A green light on the mower's right flank shows that it is at work. This part lets the light out and holds the lamp board. Coordinates are the mower's: x to the tail, y to the right, z up.

- It is bonded behind a 2.8 mm bezel that follows the shell's curved skin, supplied as a surface.
- Opening in the bezel (x, y, corner radius): (-290, 119.5, 2), (-240, 118.5, 300), (-177, 122, 3), (-187, 141, 6), (-240, 138, 300), (-286, 134, 6).
- Lamp board: 53 × 13 × 1.6 mm, level, centred at (-228, 129), top face at z = 167. Two 2.9 × 8 screws from below, 40 mm apart.
- A 3 mm lead leaves under the board toward the mower's middle.
- 3.4 mm of liquid resin is poured on the board's back and must stay there.
- Sun, hosing, knocks; 100,000 a year.

Polycarbonate passes light and survives knocks, and the green is moulded in. The grade must be UV-stabilised, since plain polycarbonate yellows and turns brittle in the sun. The pane is 2.2 mm thick and follows the skin 0.08 mm behind the bezel, which leaves room for the adhesive. It overlaps the opening by 2.2 mm all round, and this margin is the bond.

The board needs a level seat under a sloping pane. Two bosses hang from the pane and end at z = 167, with pilot holes for the screws.

A 1 mm wall hangs round the board and reaches 0.6 mm below the resin's surface. Above the board it is 1.7 mm thick and grows to about 2.2 mm at the pane, as thick as the pane itself, so the first mouldings must be checked for sink marks on the outside. With the lamp turned over it forms a basin, and a small ledge inside it meets the board's edge so that resin doesn't run through to the lights. A notch on the inner side lets the lead out. It is open to the wall's lower edge, and the resin stands 0.4 mm over the 3 mm lead, so it would run out through a bare notch. Before pouring, the notch is therefore closed round the lead, up to the wall's edge, with a dab of non-sag polyurethane sealant that its maker approves for polycarbonate, since the plasticisers and solvents in many sealants crack it; whether resin still seeps past the lead before it sets must be tested.

The roots of the wall and of the two bosses are rounded with 0.8 mm, since polycarbonate cracks from sharp corners. This thickens the bosses' roots too, so the check for sink marks takes them in.

CAD program (CadQuery, mm):

```python
"""Right lens."""

import math
import cadquery as cq

SKIN = 2.8
DRAFT = math.tan(math.radians(1))
SLIGHT = math.tan(math.radians(0.6))  # draft of the wall and the pilot holes
ROOT_R = 0.8
SMALL = (2.9, 2.3, 3.2, 6)
BOARD_T = 1.6
RESIN_T = 3.4  # poured on the board's back
SHELL_ROWS = [
    (-390, 100, 66, 99, 0, 74, 93, 80, 88),
    (-386, 128, 75, 126, 0, 86, 110, 95, 96),
    (-373, 147, 77, 144, 1, 112, 116, 124, 101),
    (-350, 168, 78, 163, 3, 144, 122, 156, 104),
    (-318, 187, 78, 181, 6, 168, 127, 177, 107),
    (-275, 204, 78, 198, 8, 181, 134, 189, 112),
    (-230, 216, 77, 210, 10, 188, 141, 196, 118),
    (-190, 225, 76, 218, 11, 190, 147, 201, 124),
    (-158, 230, 75, 224, 10, 178, 156, 206, 128),
    (-130, 234, 74, 228, 6, 134, 190, 194, 132),
    (-100, 236, 72, 230, 3, 97, 213, 156, 136),
    (-68, 237, 68, 232, 1, 79, 222, 106, 142),
    (-30, 235, 62, 230, 0, 71, 223, 96, 148),
    (20, 228, 55, 224, 0, 63, 218, 87, 156),
    (80, 219, 50, 215, 0, 57, 210, 74, 164),
    (145, 208, 46, 205, 0, 53, 200, 63, 168)]
LAMP_PANE = [(-290, 119.5, 2), (-240, 118.5, 300), (-177, 122, 3), (-187, 141, 6), (-240, 138, 300), (-286, 134, 6)]
LAMP_BOARD_AT, LAMP_BOARD_PITCH, LAMP_BOARD_Z = (-228, 129), 40, 167


def oblong(length, width, r, x=0, y=0):
    return [(x + a * length / 2, y + b * width / 2, r) for a, b in ((-1, -1), (1, -1), (1, 1), (-1, 1))]


def outline(plan, z, inset=0):
    """A convex, counterclockwise plan of (x, y, corner radius) as a wire at height z, moved inward by inset."""
    points = [cq.Vector(x, y, z) for x, y, _ in plan]
    bends = []
    for k, p in enumerate(points):
        a, b = (p - points[k - 1]).normalized(), (points[(k + 1) % len(points)] - p).normalized()
        turn = math.atan2(a.cross(b).z, a.dot(b))
        r = plan[k][2] - inset
        back = r * math.tan(turn / 2)
        p = p + cq.Vector(0, 0, 1).cross(a + b) * (inset / (1 + a.dot(b)))
        bends.append((p - a * back, p + (b - a).normalized() * (r / math.cos(turn / 2) - r), p + b * back))
    edges = []
    for bend, following in zip(bends, bends[1:] + bends[:1]):
        edges += [cq.Edge.makeThreePointArc(*bend), cq.Edge.makeLine(bend[-1], following[0])]
    return cq.Wire.assembleEdges(edges)


def taper(plan, *levels):
    """A drafted body through levels of (z, inset)."""
    return cq.Solid.makeLoft([outline(plan, z, inset) for z, inset in levels], True)


def prism(plan, z0, z1, inset=0):
    return cq.Solid.extrudeLinear(outline(plan, z0, inset), [], cq.Vector(0, 0, z1 - z0))


def post(x, y, root, tip, d, draft=SLIGHT):
    """A boss or core pin, d across at its tip, that widens toward its root."""
    wide = d / 2 + abs(tip - root) * draft
    return (
        cq.Workplane("XZ", origin=(x, y, 0))
        .polyline([(0, root), (wide, root), (d / 2, tip), (0, tip)])
        .close()
        .revolve(360, (0, 0, 0), (0, 1, 0))
    )


def pilot(x, y, mouth, floor, screw):
    """A drafted hole for a thread-forming screw."""
    return post(x, y, mouth, floor, screw[1] + 0.15 - 2 * SLIGHT * abs(floor - mouth))


def dam(plan, board_top, root):
    """A wall that hangs round a board. The board lies against its ledge, and resin poured on the board's back seals the room above."""
    lip = board_top - BOARD_T - RESIN_T - 0.6
    lean = lambda z: (z - lip) * SLIGHT
    return one(taper(plan, (lip, -1.3), (root, -1.3 - lean(root))).cut(
        taper(plan, (lip, -0.3), (board_top, lean(board_top) - 0.3)),
        taper(plan, (board_top - 1, 0.3), (root + 1, 0.3 + lean(root)))))


def one(shape):
    return max(shape.Solids(), key=lambda s: s.Volume())


def blend(rows, count):
    """Rows at even steps along the cubic B-spline that the given rows steer."""
    rows = [[2 * a - b for a, b in zip(rows[0], rows[1])], *rows, [2 * a - b for a, b in zip(rows[-1], rows[-2])]]
    out = []
    for i in range(count):
        s = i * (len(rows) - 3) / (count - 1)
        k = min(int(s), len(rows) - 4)
        t = s - k
        weights = ((1 - t) ** 3 / 6, (3 * t ** 3 - 6 * t * t + 4) / 6, (-3 * t ** 3 + 3 * t * t + 3 * t + 1) / 6, t ** 3 / 6)
        out.append([sum(w * v for w, v in zip(weights, column)) for column in zip(*rows[k:k + 4])])
    return out


def steered(points):
    """A wire of the cubic B-spline that the points steer, closed by a straight line."""
    spans = len(points) - 3
    knots = [points[0]]  # where the curve passes at each whole parameter
    for k in range(1, spans):
        low, high = max(k - 2, 0), min(k + 2, spans)
        a = points[k] + (points[k + 1] - points[k]) * ((k - low) / (k + 1 - low))
        b = points[k + 1] + (points[k + 2] - points[k + 1]) * (1 / (high - k + 1))
        knots.append((a + b) * 0.5)
    knots.append(points[-1])
    curve = cq.Edge.makeSpline(
        knots,
        tangents=[(points[1] - points[0]) * 3, (points[-1] - points[-2]) * 3],
        parameters=[float(k) for k in range(spans + 1)],
        scale=False,
    )
    return cq.Wire.assembleEdges([curve, cq.Edge.makeLine(points[-1], points[0])])


def toward(p, q, by):
    return p + (q - p) * min(by / (q - p).Length, 0.42)


def sculpted(halves, inset):
    """A smooth body through half sections, its surface moved inward by inset."""
    net = [[cq.Vector(p.x, -p.y, p.z) for p in row[:0:-1]] + row for row in halves]
    unit = lambda a, b: (b - a).normalized() if (b - a).Length else cq.Vector()
    wires = []
    for i, row in enumerate(net):
        points = []
        for j, p in enumerate(row):
            sideways = unit(row[max(j - 1, 0)], p) + unit(p, row[min(j + 1, len(row) - 1)])
            lengthways = unit(net[i - 1][j], p) + unit(p, net[i + 1][j]) if 0 < i < len(net) - 1 else cq.Vector(1, 0, 0)
            points.append(p - lengthways.cross(sideways).normalized() * inset)
        wires.append(steered(points))
    return cq.Solid.makeLoft(wires)


def shell_section(x, top, crease_y, crease_z, crown, shoulder_y, shoulder_z, rim_y, rim_z):
    crease, shoulder, rim = cq.Vector(x, crease_y, crease_z), cq.Vector(x, shoulder_y, shoulder_z), cq.Vector(x, rim_y, rim_z)
    wing = shoulder - crease
    out = cq.Vector(0, -wing.z, wing.y).normalized() * crown
    a, b = crease + wing * 0.33 + out, crease + wing * 0.7 + out
    hood = cq.Vector(x, crease_y * 0.55, top - (top - crease_z) * 0.2)
    return [cq.Vector(x, 0, top), hood, toward(crease, hood, 4), crease, toward(crease, a, 4), a, b,
            toward(shoulder, b, 9), shoulder, toward(shoulder, rim, 9), rim, rim + cq.Vector(0, 2, -22)]


def skin(inset=0, first=0, last=31):
    """The body under the shell's outer surface, which is moved inward by inset; first and last pick a stretch of its sections."""
    return sculpted([shell_section(*row) for row in blend(SHELL_ROWS, 31)][first:last], inset)


def surface_at(body, x, y):
    """The point of a body's top over x and y, and the normal there."""
    inside = cq.Edge.makeLine(cq.Vector(x, y, 0), cq.Vector(x, y, 400)).intersect(body)
    top = max(inside.Vertices(), key=lambda v: v.Z)
    face = min(body.Faces(), key=lambda f: f.distance(top))
    return top.Center(), face.normalAt(top.Center())


def hanging(x, y, tip, d, depth, draft, body):
    """A boss that hangs from a sculpted wall, and ends inside it."""
    point, normal = surface_at(body, x, y)
    above = cq.Solid.makeCylinder(40, 60, point - normal * depth, normal)
    return one(post(x, y, point.z + 15, tip, d, draft).val().cut(above))


def wing(inset):
    return skin(inset, 4, 18)


LENS_DEPTH = (SKIN + 0.08, SKIN + 2.3)
LAMP_BOARD, LAMP_LEAD_D = (LAMP_BOARD_PITCH + 13, 13, 2), 3
LAMP_LEAD_Z = LAMP_BOARD_Z - BOARD_T - LAMP_LEAD_D / 2

x, y, r = *LAMP_BOARD_AT, LAMP_LEAD_D / 2
lamp_screws = [(x + way * LAMP_BOARD_PITCH / 2, y) for way in (-1, 1)]
shell = skin()

lens = cq.Workplane(obj=one(wing(LENS_DEPTH[0]).intersect(prism(LAMP_PANE, 150, 230, -2.2))))

# the wall round the board and the bosses for its screws, with rounded roots
room = one(wing(LENS_DEPTH[1]).cut(dam(oblong(*LAMP_BOARD, x, y), LAMP_BOARD_Z, 200)))
lens = lens.cut(cq.Workplane(obj=room))
for sx, sy in lamp_screws:
    boss = hanging(sx, sy, LAMP_BOARD_Z, SMALL[3] - 0.6, sum(LENS_DEPTH) / 2, DRAFT, shell)
    lens = lens.union(cq.Workplane(obj=boss))
ceilings = lens.faces().filter(lambda face: -0.95 < face.normalAt().z < -0.5).vals()
inside, round_it = sorted(ceilings, key=lambda face: face.Area())[-2:]
lens = lens.newObject(inside.Edges() + round_it.innerWires()[0].Edges()).fillet(ROOT_R)

# the notch for the lead, closed round it with sealant before the resin is poured
notch = (
    cq.Workplane("XZ", origin=(x, y, 0))
    .polyline([(-r - 0.3, 158), (r + 0.3, 158), (r + 0.1, LAMP_LEAD_Z + r), (-r - 0.1, LAMP_LEAD_Z + r)])
    .close()
    .extrude(12)
    .edges("|Y")
    .edges(">Z")
    .fillet(1.2)
)
lens = lens.cut(notch)
for sx, sy in lamp_screws:
    lens = lens.cut(pilot(sx, sy, LAMP_BOARD_Z, surface_at(shell, sx, sy)[0].z - 5.5, SMALL))

result = lens
```
